- One pin design for three places in the leaning back of a stool: the hinge, the link to a friction lock, and the rest for two return springs.
- Datum: the middle between the walls of the back's holder. Its outer faces are at ±31.5 mm and its inner faces at ±28.5 mm.
- Holes: 10.1 mm at hinge and link, 10.3 mm at the springs.
- At the hinge, the seat's channel lies inside, with walls from 25 to 28 mm on each side.
- Worst load, at the link: 3.5 kN across the pin, spread from 5 to 22.5 mm left of the datum.
- On the left, a hand knob turns 14 mm outside the holder's wall.
- The pin must not work out, yet must come out for service.
- Three for each stool, 60,000 a year.

The link sets the strength. Between walls 60 mm apart, middle to middle, the 3.5 kN bends the pin with about 35 Nm. A 10 mm shank has a section modulus of 98 mm³, so the stress is about 360 MPa. That is too much for mild steel, so the pin is 23MnB4 bolt steel, hardened, with a black phosphate finish.

Using one pin at all three places gives 60,000 alike, which suits cold heading. The head is 15 mm across and 3 mm high, a small upset from a 10 mm shank.

The other end has a groove 8 mm in diameter for a standard snap clip, which comes off with a screwdriver. Head and clip stand 63.8 mm apart over the 63 mm holder, so the pin never pinches the walls. The end reaches about 4 mm past the left wall, well short of the knob, and is chamfered to find the holes.

The part in CadQuery (millimetres):

```python
"""Holder pin."""

import cadquery as cq

PLATE = 3
HALF_W = 28
PIN_D = 10
PIN_PLAY = 0.8
HOLDER_X = HALF_W + 0.5 + PLATE


def turned(profile):
    """A profile (r, z) revolved about z."""
    return cq.Workplane("XZ").polyline(profile).close().revolve(360, (0, 0, 0), (0, 1, 0))


def tube(outside, bore, length):
    return cq.Workplane("XY").circle(outside / 2).circle(bore / 2).extrude(length)


CLIP_GROOVE = 8
CLIP_T = 1
HOLDER_PIN = 2 * HOLDER_X + PIN_PLAY
PIN_END, CLIP_PLAY = 3.5, 0.05


def pin_blank(grip):
    """Profile of a headed pin; the head bears on z = 0."""
    end, r = -grip - PIN_END, PIN_D / 2
    return [(0, end), (r - 0.7, end), (r, end + 0.7), (r, 0), (r + 2.5, 0), (r + 2.5, 2), (r + 1, 3), (0, 3)]


grip = HOLDER_PIN

result = turned(pin_blank(grip)).cut(
    tube(PIN_D + 1, CLIP_GROOVE, CLIP_T + CLIP_PLAY).translate((0, 0, -grip - CLIP_T - CLIP_PLAY))
)
```
